Each end of a robot vacuum's bumper needs a post that hangs from the bumper's sole down through a slot in the chassis floor, keeps the bumper from lifting, and stops and centres its travel. With the floor's underside as datum, the floor is 2 mm thick and the sole's flat underside lies 9.6 up, with a 1.8 mm bore for a 2.2 × 6.5 screw whose head is 4.2 across. The slot leaves 3.52 mm round a kite-shaped path: 4 mm straight back, or 2.6 to either side at 1.3 back. Only 2 mm is free below the floor. The post slides on ABS in grit and damp and takes knocks of 0.07 J, half the energy of a 3.25 kg robot at 0.3 m/s; 400,000 a year.

Acetal slides on ABS without grease and takes knocks, and the piece is small enough for a simple two-plate mould parted on its flange.

The shank is 7 mm across, which leaves 0.02 mm to the slot's edge, so the kite's front corner centres the bumper closely. It tapers by only 0.08 on the radius toward the top.

Below the floor a flange 13 mm across and 1.3 thick keeps the bumper down. It runs 0.2 under the floor and ends 1.5 below it, inside the 2 mm allowed. At the front corner it overlaps the slot's edge by 3 mm.

The screw goes in from below through a 4.5 mm bore and clamps a 1.6 mm end wall against the sole. Its head is buried deep in the shank, and 4.9 mm of thread reaches the sole. A 0.4 chamfer leads the post through the slot. The knock load on that one screw should be tested.

The part in FreeCAD (millimetres):

```python
"""Bumper guide. Goes up through the chassis' slot; its flange keeps the bumper's end down.

z = 0 is the ground that the robot stands on; the underside of the chassis floor lies at z = 12 (UNDER).
"""

import FreeCAD as App
import Part
from FreeCAD import Vector

FINE_CLEAR = 2.4
UNDER = 12
RAMP_TOP = 21.5
STRIP_Z = RAMP_TOP + 0.1
GUIDE_D = 7
GUIDE_SEAT = STRIP_Z - 1.6
LEAD_IN = 0.4


def polygon(points):
    return Part.Face(Part.makePolygon(points + points[:1]))


def turned(profile):
    """A profile of (r, z) revolved about z."""
    face = polygon([Vector(r, 0, z) for r, z in profile])
    return face.revolve(Vector(0, 0, 0), Vector(0, 0, 1), 360)


r, low = GUIDE_D / 2, UNDER - 0.2
guide = turned([
    (2.4, low - 1.3),
    (6, low - 1.3),
    (6.5, low),
    (r, low),
    (r - 0.08, STRIP_Z - LEAD_IN),
    (r - LEAD_IN, STRIP_Z),
    (FINE_CLEAR / 2, STRIP_Z),
    (FINE_CLEAR / 2, GUIDE_SEAT),
    (2.25, GUIDE_SEAT),
])

result = guide
Part.show(result)
```
